Under a small quadcopter's frame a strap holds the battery, which must neither slide nor rest on hardware. One pad goes ahead of the strap and one behind; 10,000 a year. Datum: centre of the frame's flat underside, X forward.

- Battery: 28 g, 17 mm wide, 58 mm long along X.
- Strap: 5 mm wide, across the middle, through slots 7 x 1.8 mm centred at Y ±6.2. Left empty, it folds to 2.8 mm deep.
- Screw heads at (±8, ±8): 3.5 mm across, 1.3 mm deep. Cable tie ends further out hang 2.7 mm down.
- The frame has openings of 4.4 x 9 mm centred at X ±6.5. A capacitor lies in the rear one, flush with the underside, and needs something to be glued to.

Natural rubber grips a battery's wrap and cushions it, and a steel-rule die cuts it from sheet for very little.

The thickness is 3 mm, because the folded strap and the tie ends hang down by up to 2.8 mm; the pads are then the lowest thing fixed to the frame. In plan each is 7.5 x 11.5 mm, centred 6.75 mm from the middle. That leaves 0.5 mm to the strap and 0.5 mm to the screw heads, and covers the frame's opening with a rim at least 1.2 mm wide for the glue. At the rear the pad closes the opening from below, and the capacitor is stuck to it.

The corners have a 1.5 mm radius. Square ones would overlap the ends of the strap's slots; rounded, they clear them by 0.3 mm. Both pads are the same, so neither can be fitted in the wrong place.

CAD program (FreeCAD, mm):

```python
"""Grip pad. The origin is the middle of its lower face, against the battery; the top face, at Z = 3, is glued to the frame's underside."""

import FreeCAD as App
import Part
from FreeCAD import Vector

PAD_T = 3  # the grip pads keep the battery off the screw heads and cable ties
GRIP_PAD = (7.5, 11.5)
PAD_R = 1.5

pad = Part.makeBox(*GRIP_PAD, PAD_T, Vector(-GRIP_PAD[0] / 2, -GRIP_PAD[1] / 2, 0))
corners = [
    e
    for e in pad.Edges
    if abs(e.Vertexes[0].Z - e.Vertexes[-1].Z) > PAD_T / 2
]
pad = pad.makeFillet(PAD_R, corners)

result = pad
Part.show(result)
```
